- The sliding half of a telescopic strut under a camera platform. Stroke 30 mm, set by hand.
- Datum: the top face of the strut's outer half, with the strut shut. The rod's upper end may not stand above it.
- Guides below the datum: a PTFE-lined bush of 8 mm bore, 0 to 10 mm down, and a slit brass clamp of 8.03 mm bore, 16 to 32 mm down. The clamp must hold 220 N at any point of the stroke and any turn of the rod.
- Upper end: takes a ball stud with a 7.6 mm shoulder and a 10 mm long M5 thread, whose first 1.5 mm is run-out. The stud is tightened to 2.5 N·m.
- Lower end: sits 71.5 mm down in a piston's 8.1 mm socket, held by an M4 screw that reaches 7 mm in.
- Bending: up to 1.8 N·m from the ball joint.
- Indoors, light dust, no oiling. 200 a year.

Both guides and the clamp want one smooth diameter, at any turn, so the rod is plain round from end to end with no flat or shoulder. That also lets it be ground centreless. It is 7.97 mm across, Ra 0.4, near the low limit of 8 f7, which keeps it free in the bush. Stainless 304 needs no plating that the clamp could wear through.

The length is 71.5 mm, which puts the upper end level with the datum. Each end is turned and tapped in a collet before grinding. The upper hole has 5.5 mm of clearance for its first 2.5 mm, past the stud's run-out, then M5 thread to 11.5 mm. The lower hole is M4, threaded 9.5 mm deep.

The weakest section is the mouth of that clearance, where the chamfer leaves a 0.9 mm wall, an area of 19 mm² and a section modulus of 27 mm³. There 1.8 N·m gives 1,800 / 27 = 67 MPa. The tightened stud presses with about 2,500 / (0.2 × 5) = 2,500 N, which adds 2,500 / 19 = 132 MPa. The sum of 199 MPa is barely under the 205 MPa at which annealed 304 yields, so the rod must be made from cold-drawn bar with a yield of at least 350 MPa. Ends have 0.3 mm chamfers to enter the bush.

CAD program (OpenSCAD, mm):

```openscad
// Strut rod. Ground round from end to end. A key in its stop screw holds it while the head stud is tightened.

$fn = 96;

STROKE = 30;  // of each strut
M4 = 4;
M4_DRILL = 3.3;
M5 = 5;
M5_DRILL = 4.2;
M5_CLEAR = 5.5;
EDGE = 0.3;
// tapped hole for a stud
STUD_TAP = 11.5;
STUD_DRILL = 14.5;
STUD_PILOT_D = M5_CLEAR;
STUD_PILOT = 2.5;
TUBE_START = 28;
TUBE_END = 92;
SPIGOT_L = 8;
COLLAR_L = 16;
SLEEVE_L = 16;
STRUT_TOP = TUBE_END + COLLAR_L + SLEEVE_L;
ROD_D = 7.97;  // near the low limit of 8 f7, the fit for the bush
SPRING_SEAT = TUBE_START + SPIGOT_L;
PILOT_L = 2;
PISTON_SOCKET = 1.5;
PISTON_START = SPRING_SEAT + PILOT_L;
PISTON_L = TUBE_END - SPIGOT_L - PISTON_START - STROKE;
ROD_L = STRUT_TOP - (PISTON_START + PISTON_L - PISTON_SOCKET);
// blind M4 holes
M4_TAP = 9.5;
M4_DEPTH = 12;
eps = 0.01;

// A hole from z = 0 down.
module hole(d, depth) {
    translate([0, 0, -depth])
        cylinder(d = d, h = depth + eps);
}

// A blind tapped hole from z = 0 down.
module tapped_hole(d, drill, tap_depth, drill_depth) {
    hole(d, tap_depth);
    hole(drill, drill_depth);
}

// A round bar from z = 0 down, with both ends chamfered.
module chamfered_bar(d, length, edge) {
    r = d / 2;
    rotate_extrude()
        polygon([
            [0, -length],
            [r - edge, -length],
            [r, -length + edge],
            [r, -edge],
            [r - edge, 0],
            [0, 0]
        ]);
}

module rod() {
    difference() {
        chamfered_bar(ROD_D, ROD_L, EDGE);
        tapped_hole(M5, M5_DRILL, STUD_TAP, STUD_DRILL);
        hole(STUD_PILOT_D, STUD_PILOT);
        translate([0, 0, -ROD_L])
            rotate([180, 0, 0])
                tapped_hole(M4, M4_DRILL, M4_TAP, M4_DEPTH);
    }
}

rod();
```
